A planet gear in a wheel hub needs its axle. The carrier is a cast iron drum whose floor, 42 mm thick, holds the axle at one end only; the other end is free. Measure from the floor's inner face, positive toward the free end.

The floor has a through bore of 52 mm. A bronze washer, 58.4 bore, lies from 0 to 6, and the gear, 60 wide, follows from 6 to 66 with a needle bearing that runs directly on your part at 58 mm diameter. The gear must be kept from drifting off and have about 0.6 mm of float. Its own bore is 72 mm. A fixed shaft end stands at 75, so stay clear of it.

The gear pushes sideways with 40 kN at peak, at its middle. A cap outside the drum offers one M10 countersunk screw to pull the axle home. Runs in oil; 480 a year.

Needles run straight on the surface, so it has to be as hard as a bearing ring. I turn the pin from 16MnCr5, case-harden it and grind the journal to 57.96 mm.

Held at one end, it bends most where it enters the floor: 40 kN × 36 mm = 1.44 kNm. The 52 mm shank has a modulus of 13,800 mm³ there, so the stress is 104 MPa. The shank is ground 0.09 mm oversize and pressed in. The step from 58 to 52 gives a shoulder that fixes its depth.

A head 76 mm across, turned in one piece with the pin, laps over the gear's 72 mm bore. It starts at 66.6, which gives the 0.6 mm float, and is 6 thick, leaving 2.4 mm to the fixed shaft. The M10 thread is 22 mm deep and its drilled hole ends 15 mm short of the highly stressed section. The shank stops 0.5 mm below the drum's outer face, so that the screw can pull the shoulder tight.

The part in CadQuery (millimetres):

```python
"""Planet pin. The floor's inner face lies at z = 554, and the free end points down, toward smaller z."""

import cadquery as cq

DRUM_FLOOR = 554
DRUM_END = 596
GEAR_AT = 488
PLANET_PIN_D = 58
PLANET_SHANK = 52
PLANET_FLOAT = 0.6
TIGHT = 0.09
PITCH = {3: 0.5, 4: 0.7, 5: 0.8, 6: 1, 8: 1.25, 10: 1.5, 12: 1.75, 16: 2, 20: 2.5, 24: 3}


def tap(body, d, depth, face):
    """Blind threads down from the plane, drilled three pitches deeper."""
    body = body.faces(face).workplane(origin=(0, 0, 0)).hole(d, depth)
    return body.faces(face).workplane(origin=(0, 0, 0)).hole(d - PITCH[d], depth + 3 * PITCH[d])


def half_section(points):
    """What a turned piece is revolved from: (diameter, z) round its section."""
    return cq.Workplane("XZ").polyline([(d / 2, z) for d, z in points]).close()


head, d, shank, end = GEAR_AT - PLANET_FLOAT, PLANET_PIN_D - 0.04, PLANET_SHANK + TIGHT, DRUM_END - 0.5
part = half_section([(0, head - 6), (76, head - 6), (76, head), (d, head), (d, DRUM_FLOOR), (shank, DRUM_FLOOR), (shank, end - 1), (shank - 1, end), (0, end)]).revolve(360, (0, 0), (0, 1))

result = tap(part, 10, 22, ">Z")
```
